Heater wires leave a vacuum pump's hot base and run to a terminal box in front of it. This part carries the box and protects the wires on the way.

- Pump end: a 12 mm hole in a 2.5 mm steel bracket, whose outer face is 89.5 mm from the pump's axis.
- Box end: a 12.3 mm hole in the 1.5 mm sheet back, whose rear face is 135 mm from the axis. An M12 × 1 lock nut, 3 mm thick, tightens from inside the box.
- Three heat-proof wires of 1.0 mm² pass through.
- A second support above steadies the box, but this part should survive alone if 100 N pushes down on the box's front, 175 mm from the axis.
- Little heat may reach the box.
- Yearly quantity: 300.

Strength and low heat flow pull in opposite directions, and stainless 304 suits both. Turned from bar to 14 mm with an 8 mm bore, 45.5 mm long, it passes about 16 × 104/45.5/1,000 = 0.04 W per kelvin; plain steel would pass about three times as much.

Carrying the box alone, it bends under 100 × 85.5 = 8,550 N·mm. That is 36 MPa in the shank and 65 MPa in the thinner spigot.

The bore takes three wires of up to 3.7 mm each. At the pump end an 11.9 mm spigot, 6 mm long, enters the bracket and locates the weld. It reaches 3.5 mm past the bracket, so the wires clear the sheet's edge.

At the box end a 20 mm flange seats the sheet, and 7 mm of M12 × 1 takes sheet and nut. A 1.5 mm relief at the flange lets the thread finish cleanly. Both ends are chamfered.

CAD program (FreeCAD, mm):

```python
"""Box stem. Holds the terminal box off the pump's hot base; the heater wires run through it.

z = 0 is the bracket's outer face, 89.5 mm from the pump's axis; z points outward, to the box.
"""

import FreeCAD as App
import Part
from FreeCAD import Vector

SLIP = 0.1
EDGE = 0.5
BAND_R = 87
BOX_Y = -135
DUCT_R = 7
DUCT_D = 12
DUCT_BORE_R = 4
DUCT_THREAD = 7
DUCT_SPIGOT = 6
DUCT_NECK_R, DUCT_NECK, DUCT_FLANGE_R, DUCT_FLANGE = 5.3, 1.5, 10, 4  # thread relief and the box's seat
BRACKET_T = 2.5
BRACKET_R = BAND_R + BRACKET_T
DUCT_L = -BOX_Y - BRACKET_R

top = DUCT_L + DUCT_THREAD

spigot = Part.makeCylinder(DUCT_D / 2 - SLIP / 2, DUCT_SPIGOT, Vector(0, 0, -DUCT_SPIGOT))
stem = Part.makeCylinder(DUCT_R, DUCT_L - DUCT_FLANGE)
flange = Part.makeCylinder(DUCT_FLANGE_R, DUCT_FLANGE, Vector(0, 0, DUCT_L - DUCT_FLANGE))
neck = Part.makeCylinder(DUCT_NECK_R, DUCT_NECK, Vector(0, 0, DUCT_L))
thread = Part.makeCylinder(DUCT_D / 2, DUCT_THREAD - DUCT_NECK, Vector(0, 0, DUCT_L + DUCT_NECK))
bore = Part.makeCylinder(DUCT_BORE_R, top + DUCT_SPIGOT + 2, Vector(0, 0, -DUCT_SPIGOT - 1))

part = spigot.multiFuse([stem, flange, neck, thread]).removeSplitter().cut(bore)
ends = [
    e for e in part.Edges
    if abs(e.CenterOfMass.z + DUCT_SPIGOT) < 1e-4 or abs(e.CenterOfMass.z - top) < 1e-4
]
result = part.makeChamfer(EDGE, ends)
Part.show(result)
```
